Design the piece that carries everything in a tilting camera box, up to 2 kg in all. We build 40 a year.

From the tilt axis: the spindle's 52 mm flange has four M4 threads on a 42 mm circle, at 45° to the box's length, and its 22 mm bore brings the wires through. Two 10 mm wide end frames are centred 127 mm ahead and 81 behind, with M4 threads 36 mm up and down. The zoom camera is centred 74 mm ahead; its M4 threads lie ±25 mm along and ±18 up. A cable clip goes 48 mm behind and 10 below, on an M5 screw. A folded sheet cover slides over it all, 96 mm high inside, from 144 ahead to 86 behind. The tilt drive gives 10 N m at peak. Outdoors.

Everything bolts to one plane, so a flat plate is the cheapest carrier: 5 mm 6061, cut by laser, with the small holes drilled in a jig, then anodised.

It is 230 mm long, as long as the cover, and 95.2 mm high. That leaves 0.4 mm at the top and bottom for the cover to slide on. Outdoors, rain would creep in through these two gaps, so they must be filled with sealant once the cover is on; only then does the plate close the box's open side.

A 22 mm hole continues the spindle's bore for the wires. Round it, four 4.5 mm holes take the spindle's screws; at 10 N m each carries 10 / (4 × 0.021) = 119 N. Eight more such holes hold the end frames and the zoom camera. Only the cable clip's hole is threaded, M5, because every other neighbour has its own threads. The 5 mm thickness gives that one thread six turns.

CAD program (CadQuery, mm):

```python
"""Camera back."""

import math
import cadquery as cq

CLEAR = {3: 3.4, 4: 4.5, 5: 5.5, 6: 6.6, 8: 9, 10: 11}  # ISO 273
SLIP_RING = (22, 26)
NECK_PCD = 42
CAMERA_CLIP = (48, -10)
CAMERA_X = (-144, 86)
CAMERA_H = 100
CAMERA_T = 2
CAMERA_BACK_T = 5
CAMERA_END_T = 10
VISOR = 12
CAMERA_ENDS = (CAMERA_X[0] + VISOR + CAMERA_END_T / 2, CAMERA_X[1] - CAMERA_END_T / 2)
ZOOM_X = -74


def polar(r, angle, about=(0, 0)):
    return about[0] + r * math.cos(math.radians(angle)), about[1] + r * math.sin(math.radians(angle))


def ring(pcd, count, start=45, about=(0, 0)):
    return [polar(pcd / 2, start + 360 * k / count, about) for k in range(count)]


def grid(a, b, about=(0, 0)):
    return [(about[0] + i * a / 2, about[1] + j * b / 2) for i in (-1, 1) for j in (-1, 1)]


def side_plate(x0, x1, z0, z1, r, t, *holes):
    """A flat piece about y = 0, with through holes (diameter, points)."""
    plate = (
        cq.Workplane("XZ", origin=((x0 + x1) / 2, 0, (z0 + z1) / 2))
        .rect(x1 - x0, z1 - z0)
        .extrude(t / 2, both=True)
        .edges("|Y")
        .fillet(r)
        .copyWorkplane(cq.Workplane("XZ", origin=(0, -t / 2, 0)))
    )
    for d, points in holes:
        plate = plate.pushPoints(points).hole(d)
    return plate


CAMERA_ROOM = CAMERA_H / 2 - CAMERA_T
CAMERA_BACK_SCREWS = [(x, z) for x in CAMERA_ENDS for z in (-36, 36)]
ZOOM_SCREWS = grid(50, 36, (ZOOM_X, 0))

result = side_plate(
    *CAMERA_X, 0.4 - CAMERA_ROOM, CAMERA_ROOM - 0.4, 1, CAMERA_BACK_T,
    (SLIP_RING[0], [(0, 0)]),
    (5, [CAMERA_CLIP]),
    (CLEAR[4], ring(NECK_PCD, 4) + CAMERA_BACK_SCREWS + ZOOM_SCREWS),
)
```
